A robot waiter's lower tray, with 5 kg on it, needs a support and a neat upright behind it, seen by guests; 200 a year. Taking the floor under the drive axle as origin (y rearward), two 20 mm rails at x ±202 have their tops at z 644 and run from y −243 to −443, with M5 places at y −288 and −413. Two posts at their rear ends have front faces at y −243 and M5 places at z 690 and 835; a cross tube begins at z 893. The robot's forearms pass beside the posts, with their inner faces at about x ±223, between about z 788 and 877. The tray, about 480 mm wide inside and reaching forward to y −503, is taped on top. Underneath, M3 fixings hold a sensor block at x ±18, y −469 and two floor sensors at x ±167 and ±217, y −462.

One bent sheet does both jobs: a shelf on the rails and an upright that covers the posts and ties them together against swaying sideways. Aluminium keeps weight off the robot's far front end, and laser cutting with one bend suits 200 a year.

The shelf is 452 mm wide and ends at y −487, so the tray hides its edges. It spans 384 mm between the rails; at 3 mm thick, 49 N spread over it bends it about 1 mm. Its holes are 5 and 3 mm for pressed-in studs, which leave the top flat for the tape.

The upright rises to z 882, 11 mm below the cross tube. It is 490 mm wide at the foot, 468 mm higher up and 424 mm from z 786 upward, where it clears each forearm by about 11 mm. A window of 314 × 145 mm with 30 mm corners takes out about 360 g and leaves a broad frame round the four post screws.

CAD program (build123d, mm):

```python
"""Hanger. The black upright between the trays, and the shelf under the lower one."""

import math
from build123d import *

SIDES = (1, -1)
Z = Vector(0, 0, 1)
CLEAR = {3: 3.4, 4: 4.5, 5: 5.5, 6: 6.6, 8: 9}
BEND_R = {1.5: 2, 2: 2, 3: 4, 4: 5, 5: 6, 6: 7}  # inside radius for each sheet
THIN_WALL = 2
TRAY_DISH = 6
UPPER_TRAY, LOWER_TRAY = (-490, -180, 945), (-505, -239, 656)  # front, back, top of the rim
TRAY_PLATE_T, TRAY_PLATE_W, TRAY_INSET = 3, 452, 18  # aluminium under each tray
TRAY_TAPE = (25, 220, 1)  # strips of acrylic foam tape bond each tray, and let it expand on the aluminium
UPPER_RAIL_TOP, LOWER_RAIL_TOP = (t[2] - TRAY_DISH - THIN_WALL - TRAY_TAPE[2] - TRAY_PLATE_T for t in (UPPER_TRAY, LOWER_TRAY))
FRAME_Y = -243
POST_X = 202
UPPER_RAIL_X = 150
RAIL_HOLES = (45, 170)
HANGER_EDGE = [(TRAY_PLATE_W / 2, 657), (245, 657), (234, 778), (POST_X + 10, 786), (POST_X + 10, 882)]
HANGER_SCREWS = (690, 835)
WINDOW = (314, 700, 845, 30)  # in the hanger: width, sill, head, corner radius
BLOCK_Y = -478
BLOCK_SCREW = (18, 9)
STEP_AT = (192, -462)
WEDGE_STUD = 25
UPPER_STUDS, LOWER_STUDS = ([(s * x, FRAME_Y - y) for s in SIDES for y in RAIL_HOLES] for x in (UPPER_RAIL_X, POST_X))
STEP_STUDS = [(s * STEP_AT[0] + t * WEDGE_STUD, STEP_AT[1]) for s in SIDES for t in SIDES]


def holes(d, length, *places):
    """Holes through, centred on each place."""
    with Locations(*places):
        Cylinder(d / 2, length, mode=Mode.SUBTRACT)


def bent(t, *corners):
    """The side view of a bent sheet, from the corners of its middle line."""
    points = [Vector(c) for c in corners]
    lefts = [Z.cross(b - a).normalized() for a, b in zip(points, points[1:])]
    mitres = [lefts[0], *((a + b) / (1 + a.dot(b)) for a, b in zip(lefts, lefts[1:])), lefts[-1]]
    face = Face(Wire.make_polygon([*(p - m * t / 2 for p, m in zip(points, mitres)), *[p + m * t / 2 for p, m in zip(points, mitres)][::-1]]))
    for p, m, a, b in zip(points[1:], mitres[1:], lefts, lefts[1:]):
        inside = m * math.copysign(t / 2, a.cross(b).Z)
        for corner, radius in ((p + inside, BEND_R[t]), (p - inside, BEND_R[t] + t)):
            face = face.fillet_2d(radius, [face.vertices().sort_by_distance(corner)[0]])
    return face


def mirrored(points):
    return [*points, *((-x, y) for x, y in points[::-1] if x)]


def at_height(z, points):
    return [(x, y, z) for x, y in points]


BLOCK_SCREWS = [(s * BLOCK_SCREW[0], BLOCK_Y + BLOCK_SCREW[1]) for s in SIDES]

t, middle = TRAY_PLATE_T, TRAY_PLATE_T / 2
width, sill, head, radius = WINDOW
with BuildPart() as hanger:
    extrude(Plane.YZ * bent(t, (LOWER_TRAY[0] + TRAY_INSET, LOWER_RAIL_TOP + middle), (FRAME_Y - middle, LOWER_RAIL_TOP + middle), (FRAME_Y - middle, HANGER_EDGE[0][1])), amount=TRAY_PLATE_W / 2, both=True)
    with BuildSketch(Plane.XZ.offset(-FRAME_Y)) as upright:
        Polygon(*mirrored(HANGER_EDGE), align=None)
        fillet(upright.vertices().filter_by(lambda v: abs(abs(v.X) - TRAY_PLATE_W / 2) > 1), 4)
        with Locations((0, (sill + head) / 2)):
            RectangleRounded(width, head - sill, radius, mode=Mode.SUBTRACT)
        with Locations(*[(s * POST_X, z) for s in SIDES for z in HANGER_SCREWS]):
            Circle(CLEAR[5] / 2, mode=Mode.SUBTRACT)
    extrude(amount=t)
    holes(5, 3 * t, *at_height(LOWER_RAIL_TOP, LOWER_STUDS))
    holes(3, 3 * t, *at_height(LOWER_RAIL_TOP, BLOCK_SCREWS + STEP_STUDS))

result = hanger.part
```
